When a robot's elbow swings fully upward, a rubber buffer must meet the lower arm and end the travel. This part holds the buffer out from the elbow casing.

Datum: elbow axis at x = 0, z = 0; z up; y along the axis; mm.

- The casing offers a flat seat at z = 160, for x = −156 to −80 and y = 62 to 118, with four M12 threads at x = −129 and −99, y = 76 and 104.
- The buffer is 50 across, with an M10 stud 20 long. It hangs at x = −128, y = 32, with its back at z = 170.
- A cable bracket stands at x = −156; motors begin at x = −30.
- The elbow drive pushes the buffer with 35 kN at continuous torque. At peak torque it is 87 kN; the part may then be replaced.
- Oily, dusty air.
- 500 a year.

The buffer hangs beside the seat, so the part is a short, thick cantilever. I cut it from C45 flat bar and mill it: a foot 34 mm thick on the seat, and a nose 24 mm thick whose underside is stepped up 10 mm to reach the buffer's level. The step and all holes are cut in one set-up, which keeps the buffer square to the seat.

The front screws sit 44 mm from the buffer's centre. At 35 kN that bends the section across their two holes with 1.54 kN m, or about 186 MPa, which C45 carries. At 87 kN it would be about 460 MPa and the block would bend. That is accepted, because it unscrews and can be replaced.

The M10 thread goes right through the 24 mm nose, so the 20 mm stud never bottoms. A width of 70 mm fills most of the seat and stays 1 mm clear of the cable bracket.

CAD program (CadQuery, mm):

```python
"""Stop block."""

import cadquery as cq

CLEAR = {3: 3.4, 4: 4.5, 5: 5.5, 6: 6.6, 8: 9, 10: 11, 12: 13.5, 16: 17.5, 20: 22}

BLOCK_X, BLOCK_Y, BLOCK_SEAT, BLOCK_UNDER, BLOCK_T = (-155, -85), (4, 62, 118), 160, 170, 34  # y: its tip, its step and its heel
BLOCK_TOP = BLOCK_SEAT + BLOCK_T
BLOCK_BOLTS = [(x, y) for x in (-129, -99) for y in (76, 104)]
BLOCK_STUD = (-128, 32)

tip, step, heel = BLOCK_Y

block = (
    cq.Workplane("YZ", origin=(BLOCK_X[0], 0, 0))
    .polyline([
        (tip, BLOCK_UNDER),
        (step, BLOCK_UNDER),
        (step, BLOCK_SEAT),
        (heel, BLOCK_SEAT),
        (heel, BLOCK_TOP),
        (tip, BLOCK_TOP),
    ])
    .close()
    .extrude(BLOCK_X[1] - BLOCK_X[0])
    .copyWorkplane(cq.Workplane("XY", origin=(0, 0, BLOCK_TOP)))
    .pushPoints(BLOCK_BOLTS)
    .hole(CLEAR[12])
    .copyWorkplane(cq.Workplane("XY", origin=(0, 0, BLOCK_TOP)))
    .pushPoints([BLOCK_STUD])
    .hole(10)  # tapped M10 through
)

result = block
```
